A CR2 cell needs a sprung contact at each end; the same piece should serve both poles. That makes 400,000 a year for 200,000 products.

Datum: the rear edge of the plastic wall at the cell's end, in mm. The wall is 1.0 thick, with a channel 11.5 wide on its outside; the housing stands 0.4 outside the channel's floor. The cell's axis lies 5.8 ahead of the edge, and the cell is put in and pulled out past that edge. A 27 mm cell leaves 1.1 between its end and the wall; cells may be 1 mm shorter. The minus pole is a flat at least 8.5 across, up to 0.4 behind the sleeve's rim. The plus pole is 5.6 across.

Press with 3 to 8 N and carry 0.7 A. A 0.6 mm lead is soldered on 15.6 ahead of the edge. The piece is pushed on from the rear and must stay there.

The piece has to be spring, conductor and solder tab at once, so it is stamped from phosphor bronze strip 0.3 mm thick and nickel-plated. It is a hairpin that is pushed over the wall. The outer leg lies in the channel, where two barbs, 11.6 mm across in a channel of 11.5, bite into its sides. A narrow tab runs on forward to a 0.8 mm hole for the lead.

The inner leg is the spring. It tapers from 11 mm to 3 mm, which spreads the bending along it. At its end a crest stands 0.5 mm proud, so it reaches a minus pole 0.4 mm behind the sleeve, and at 3 mm wide it fits within either pole. The crest's sloping sides let the cell slide past.

The fold is 1.2 mm wide inside and the wall 1.0, so the wall stops the leaf before it is overbent. A fold closed to 180 degrees would lay the leaf parallel to the wall with the crest 1.0 mm off it, 0.1 short of a 27 mm cell's end, and press with nothing. So the fold is bent to 169.5 degrees only, and the free crest stands 2.4 mm off the wall. Cells then push it back by 0.6 to 1.3 mm, for which I estimate 3.5 to 7.5 N over the range of cells, to be tested.

The part in CadQuery (millimetres):

```python
"""Cell contact. A leaf that is folded over the end wall of the bay, with a crest that bears on the cell; it meets the wall before it is overbent.
It is drawn in its free shape; a 27 mm cell presses the leaf back until it lies nearly parallel to the wall."""

import math

import cadquery as cq

CUBE = 34.5
HALF = CUBE / 2
CONTACT_T = 0.3
CONTACT_W = 11
CONTACT_R = 0.6
FOLD_ANGLE = 169.5  # short of 180, so that the free crest stands 2.4 off the wall and presses on the cell
LEG_L, TAB_W, TAB_L, TAB_HOLE = 8, 2.4, 8.8, 0.8
BARB_AT = 3
BARB_L = 1.2
BARB_H = 0.3
LEAF_L = 5.7
TAPER_FROM = 2.5
TAPER_TO = 5.2
CREST_W, CREST_SLOPE, CREST_R, CREST_RAMP_L, NOSE_L = 3, 20, 1, 1.1, 1.4
TAB_HOLE_AT = TAB_W / 2 - LEG_L - TAB_L
LEG_EDGE = [  # one edge of a contact's outer leg, from its fold: a barb, then the solder tab
    (-BARB_AT, CONTACT_W / 2), (-BARB_AT - BARB_H, CONTACT_W / 2 + BARB_H), (-BARB_AT - BARB_L, CONTACT_W / 2 + BARB_H), (-BARB_AT - 2 * BARB_L, CONTACT_W / 2),
    (-LEG_L, TAB_W / 2), (-LEG_L - TAB_L, TAB_W / 2),
]
LEAF_BENDS = [(FOLD_ANGLE, CONTACT_R, LEAF_L), (-CREST_SLOPE, CREST_R, CREST_RAMP_L), (2 * CREST_SLOPE, CREST_R, NOSE_L)]  # angle, inner radius and the flat after it


def direction(angle):
    return cq.Vector(math.cos(math.radians(angle)), math.sin(math.radians(angle)), 0)


def leaf_side(offset):
    """The start, arc middle, arc end and flat end of each bend, at an offset to the left of the leaf's middle line."""
    points = []
    start, heading = cq.Vector(CONTACT_T / 2 - offset, 0, 0), 90
    for angle, radius, flat in LEAF_BENDS:
        # signed radius of this side, positive for a bend to the left
        r = math.copysign(radius + CONTACT_T / 2, angle) - offset
        centre = start + direction(heading + 90) * r
        middle = centre - direction(heading + angle / 2 + 90) * r
        heading += angle
        end = centre - direction(heading + 90) * r
        tip = end + direction(heading) * flat
        points.append([p.toTuple()[:2] for p in (start, middle, end, tip)])
        start = tip
    return points


outer, inner = leaf_side(-CONTACT_T / 2), leaf_side(CONTACT_T / 2)
leaf = cq.Workplane("XY").moveTo(*outer[0][0])
for start, middle, end, tip in outer:
    leaf = leaf.threePointArc(middle, end).lineTo(*tip)
leaf = leaf.lineTo(*inner[-1][3])
for start, middle, end, tip in reversed(inner):
    leaf = leaf.lineTo(*end).threePointArc(middle, start)
leaf = leaf.close().extrude(CONTACT_W / 2, both=True)

# the leaf tapers to the crest's width
taper = (
    cq.Workplane("YZ")
    .polyline([(-TAPER_FROM, CONTACT_W / 2), (-HALF, CONTACT_W / 2), (-HALF, CREST_W / 2), (-TAPER_TO, CREST_W / 2)])
    .close()
    .extrude(-HALF)
)
leaf = leaf.cut(taper).cut(taper.mirror("XY"))

# outer leg
leg_edge = [(0, CONTACT_W / 2), *LEG_EDGE]
leg = (
    cq.Workplane("YZ")
    .polyline(leg_edge + [(y, -z) for y, z in reversed(leg_edge)])
    .close()
    .moveTo(TAB_HOLE_AT, 0)
    .circle(TAB_HOLE / 2)
    .extrude(CONTACT_T)
)

result = leaf.union(leg)
```
